This plate closes a motor housing, holds the rear bearing and carries the drive board. Zero is the housing's rear face, forward positive.

- Housing: bore 38.04; dowel 2.5 at 0°, M2 screws at 22.5° + 90°k, on a 42.5 circle. Cap screws, M2, pass at 55, 135, 225, 315°. Cap bore: 47.
- Bearing 11 × 5: from 0.5 to 5.5, with a 10.8 mm wave washer behind it in 1 mm.
- Windings begin at 2.6, outside 22 mm diameter.
- Magnet holder: 8 mm, turning at 3,060 rpm, from −1.5 to −8.5.
- Board: face at −11, on three 8 mm standoffs with M2 studs, 34 circle, 90° + 120°k. Two capacitors, 6.3 wide, reach −3.3 at (10.8, 8.5) and (15.2, −0.6).
- Five leads, up to 0.9 thick, drop from the winding at y = −12 and pass round the holder to y = 10.6 at height −0.9. Their plug, 9.2 × 4.6, must pass through. They must never touch the holder. Once the plug is through, a slit PA12 bush with a 0.8 mm wall is glued into the opening to keep the leads off its edges; its rim lies on the plate's front, 0.8 high.

1,500 a year.

The bearing must line up with the housing bore, so spigot and bearing seat are turned in one chucking, from 6061-T6 bar. The underside is turned in a second, and holes, channel and slot are milled.

The plate is 3 mm thick, which puts the standoffs' feet at −3. Its 38.02 spigot rises 1.2 and stays 1.4 under the windings. A 15 mm boss gives the bearing a 2 mm wall.

Below, a shroud of 8.8 bore surrounds the magnet holder with 0.4 of air and reaches 0.5 past its end, so no lead can get at it. Around the shroud runs a channel from 13 to 27 mm diameter, 2.7 deep, where the leads lie; 1.5 mm of metal stays above it. A 12 × 5.4 slot lets the plug through.

Pockets 1 mm deep raise the air over the capacitors from 0.3 to 1.3. The dowel's hole is 2.7, while the screws get 2.2, so the plate fits at one angle only.

The model, in FreeCAD:

```python
"""Rear plate. z runs forward from its underside, which lies 3 mm behind the housing's rear face. Carries the rear bearing; the shroud under it reaches past the magnet holder, so that no lead can touch what turns."""

import math
import FreeCAD as App
import Part
from FreeCAD import Vector

EDGE = 0.3
PILOT_PLAY = 0.02
BOND_GAP = 0.04
SLIP = 0.01
M2 = 2
M2_CLEAR = 2.2
M2_MOUTH = 2.4
BEARING_W = 5
REAR_CIRCLE = 42.5
PLATE_SCREW_ANGLES = [22.5 + 90 * k for k in range(4)]
CAP_KEY = 10  # one screw and its lug stand so far out of step, and the cap goes on one way only
CAP_SCREW_ANGLES = [45 + CAP_KEY, 135, 225, 315]
DOWEL_ANGLE = 0
DOWEL_D = 2.5
DOWEL_CLEAR = DOWEL_D + 0.2
STATOR_D = 38
STATOR_SEAT_D = STATOR_D + BOND_GAP
CAP_BORE = 47
PLATE_D, PLATE_T, PLATE_SPIGOT_H = CAP_BORE - 0.06, 3, 1.2
REAR_D = 11
REAR_SEAT_D = REAR_D + SLIP
PLATE_BOSS_D, PLATE_H, PLATE_LIP_D = 15, 8.5, 8.8
SHROUD_D, SHROUD_H = 11, 6
CHANNEL_BORE, CHANNEL_D, CHANNEL_H = 13, 27, 2.7
WASHER_ROOM = 1
LEAD_SLOT_L, LEAD_SLOT_W, LEAD_SLOT_R, LEAD_SLOT_Y = 12, 5.4, 1.6, -11.2
POST_CIRCLE = 34
POST_ANGLES = [90 + 120 * k for k in range(3)]
CANS_AT, CAN_ROOM_D, CAN_ROOM_H = [(10.8, 8.5), (15.2, -0.6)], 7.4, 1  # the two 6.3 x 7.7 bulk capacitors, and their pockets in the rear plate


def polar(circle, angle):
    """x, y on a circle of that diameter."""
    return circle / 2 * math.cos(math.radians(angle)), circle / 2 * math.sin(math.radians(angle))


def spots(circle, angles, z=0):
    """Places on a bolt circle."""
    return [Vector(*polar(circle, a), z) for a in angles]


def chamfered(corners):
    """A half section's (diameter, z) points, from corners (diameter, z) and (diameter, z, chamfer)."""
    points = []
    for k, (d, z, *size) in enumerate(corners):
        for other in (corners[k - 1], corners[(k + 1) % len(corners)]) if size else ():
            share = size[0] / math.hypot((other[0] - d) / 2, other[1] - z)
            points.append((d + (other[0] - d) * share, z + (other[1] - z) * share))
        points += [] if size else [(d, z)]
    return points


def half_section(corners):
    """The face that a round piece is revolved from."""
    points = [Vector(d / 2, 0, z) for d, z in chamfered(corners)]
    return Part.Face(Part.makePolygon(points + points[:1]))


PLATE_SPIGOT_D, PLATE_DECK = STATOR_SEAT_D - PILOT_PLAY, PLATE_T + PLATE_SPIGOT_H
PLATE_SEAT_AT = PLATE_H - BEARING_W - WASHER_ROOM
PLATE_SECTION = [
    (PLATE_LIP_D, -SHROUD_H, EDGE), (SHROUD_D, -SHROUD_H, EDGE), (SHROUD_D, 0), (PLATE_D, 0, EDGE), (PLATE_D, PLATE_T, 0.2), (PLATE_SPIGOT_D, PLATE_T), (PLATE_SPIGOT_D, PLATE_DECK, EDGE),
    (PLATE_BOSS_D, PLATE_DECK), (PLATE_BOSS_D, PLATE_H, EDGE), (REAR_SEAT_D, PLATE_H, EDGE), (REAR_SEAT_D, PLATE_SEAT_AT), (PLATE_LIP_D, PLATE_SEAT_AT)]


def lead_slot():
    """The opening that the motor's plug passes through."""
    slot = Part.makeBox(LEAD_SLOT_L, LEAD_SLOT_W, PLATE_DECK, Vector(-LEAD_SLOT_L / 2, LEAD_SLOT_Y - LEAD_SLOT_W / 2, 0))
    upright = [e for e in slot.Edges if e.BoundBox.ZLength > PLATE_DECK / 2]
    return slot.makeFillet(LEAD_SLOT_R, upright)


plate = half_section(PLATE_SECTION).revolve(Vector(0, 0, 0), Vector(0, 0, 1), 360)
channel = Part.makeCylinder(CHANNEL_D / 2, CHANNEL_H).cut(Part.makeCylinder(CHANNEL_BORE / 2, CHANNEL_H))
plate = plate.cut(channel)  # the leads' slack lies here

for spot in spots(REAR_CIRCLE, PLATE_SCREW_ANGLES + CAP_SCREW_ANGLES):
    plate = plate.cut(Part.makeCylinder(M2_CLEAR / 2, PLATE_DECK, spot))
for spot in spots(REAR_CIRCLE, [DOWEL_ANGLE]):
    plate = plate.cut(Part.makeCylinder(DOWEL_CLEAR / 2, PLATE_DECK, spot))
for spot in spots(POST_CIRCLE, POST_ANGLES):
    plate = plate.cut(Part.makeCylinder(M2 / 2, PLATE_DECK, spot))
    plate = plate.cut(Part.makeCone(M2_MOUTH / 2, 0, M2_MOUTH / 2, spot))
for x, y in CANS_AT:
    plate = plate.cut(Part.makeCylinder(CAN_ROOM_D / 2, CAN_ROOM_H, Vector(x, y, 0)))
plate = plate.cut(lead_slot())

result = plate.removeSplitter()
Part.show(result)
```
